- Keeps rain and dust out of a control box that stands on an outdoor machine and is opened now and then for service.
- It seals between a flat lid of 2 mm sheet and a flat steel rim. The rim is 335 × 216 outside and 14 wide all round; the corners of its opening have a 6 mm radius.
- When the lid is shut, the gap between the two is 3.4 mm.
- Four small screws hold the lid down at its front and rear. The closing force should stay under 400 N, or the thin lid bows between them.
- It must stay with the lid when that is lifted off.
- One for each machine, 150 a year.

A thin lid can't press a solid rubber seal evenly, so the material is soft EPDM foam, which also stands weather. At 5 mm free thickness it is squeezed by 1.6 mm, about a third, and that takes up small waves in lid and rim.

Width sets the force. A strip 8 mm wide along this rim has an area of about 8400 mm². The foam pushes back with 30 kPa at a quarter of its thickness and somewhat more at a third, so I expect about 300 N. At the rim's full 14 mm it would be over 500 N. The strip runs along the rim's middle, with 3 mm spare on each side for placing it by hand.

It is cut as one closed ring, 329 × 210 outside, so there is no butt joint to leak at a corner. Laser cutting needs no die for 150 a year. An adhesive face holds it to the lid.

The part in FreeCAD (millimetres):

```python
"""Lid gasket."""

import FreeCAD as App
import Part
from FreeCAD import Vector

BOX_W = 340
BOX_D = 220
SHEET_T = 2
LID_GAP = 0.5
RIM_W = 14
RIM_R = 6
GASKET_T = 5
GASKET_W = 8
SIDE_X = BOX_W / 2 - SHEET_T - LID_GAP  # the side walls' outer faces, inside the lid's skirts
WALL_IN = BOX_D / 2 - SHEET_T  # inner faces of the front and rear walls


def rim_line(inward):
    """The rim's outline so far from its outer edge."""
    x = SIDE_X - inward
    y = WALL_IN - inward
    cx = x - RIM_R
    cy = y - RIM_R
    up = Vector(0, 0, 1)
    line = Part.Wire([
        Part.makeLine(Vector(x, -cy, 0), Vector(x, cy, 0)),
        Part.makeCircle(RIM_R, Vector(cx, cy, 0), up, 0, 90),
        Part.makeLine(Vector(cx, y, 0), Vector(-cx, y, 0)),
        Part.makeCircle(RIM_R, Vector(-cx, cy, 0), up, 90, 180),
        Part.makeLine(Vector(-x, cy, 0), Vector(-x, -cy, 0)),
        Part.makeCircle(RIM_R, Vector(-cx, -cy, 0), up, 180, 270),
        Part.makeLine(Vector(-cx, -y, 0), Vector(cx, -y, 0)),
        Part.makeCircle(RIM_R, Vector(cx, -cy, 0), up, 270, 360),
    ])
    return Part.Face(line)


gasket = rim_line((RIM_W - GASKET_W) / 2).extrude(Vector(0, 0, GASKET_T))
gasket = gasket.cut(rim_line((RIM_W + GASKET_W) / 2).extrude(Vector(0, 0, GASKET_T)))

result = gasket
Part.show(result)
```
